The instrument's rating plate goes on a raised pad at the side of its cast aluminium housing, outdoors. It must not rust or come loose during the life of the meter.

Measure from the middle between the two fixing holes. These take 2 mm grooved pins and lie 10.75 mm to the left and right. The pad is 26 mm wide and stands 12 mm proud of the housing. Its sides widen by 1.5° towards the housing. Its face has a pocket 17 mm wide in the middle, open up to the cable boss, which the plate should span. The pad ends 20 mm below the datum, and a round cable boss begins 17.5 mm above it. The plate carries no load. Order quantity is 3,000 a year.

A flat plate would leave thin edges along the pad, so this one wraps round both sides. It is a shallow channel of 0.5 mm stainless 304, laser-cut, bent and painted black.

Outside it is 28 mm wide, inside 27 mm. That gives 0.5 mm a side at the pad's face. The flanges reach 7 mm back, where the pad has grown by 0.18 mm a side, so they still clear it. The inner bend radius is 0.5 mm, one thickness.

The plate is 31 mm high. That leaves 2 mm to the cable boss, where the pocket stays open, and 4.5 mm to the pad's lower end, and the flat front spans the 17 mm pocket. Two 2.3 mm holes at 10.75 mm from the middle let the pins through with 0.15 mm a side.

The model, in build123d:

```python
"""Nameplate."""

from build123d import *

PAD_W = 26
PAD_RIM = 4.5
PLATE_T = 0.5
PLATE_H = 31
PLATE_LEG = 7
PLATE_W = PAD_W + 2
RIVET_Y = (PAD_W - PAD_RIM) / 2
RIVET_HOLE = 2.3


def strip(path, thickness, radius):
    """Side view of a bent strip, about its middle line."""
    with BuildSketch(Plane.XZ) as side:
        with BuildLine():
            FilletPolyline(*path, radius=radius)
        trace(line_width=thickness)
    return side.sketch


x, y = PLATE_T / 2, (PLATE_W - PLATE_T) / 2
with BuildPart() as plate:
    extrude(strip([(-y, -PLATE_LEG), (-y, x), (y, x), (y, -PLATE_LEG)], PLATE_T, 1.5 * PLATE_T), PLATE_H / 2, both=True)
    with Locations((-RIVET_Y, 0), (RIVET_Y, 0)):
        Hole(RIVET_HOLE / 2)

result = plate.part
```
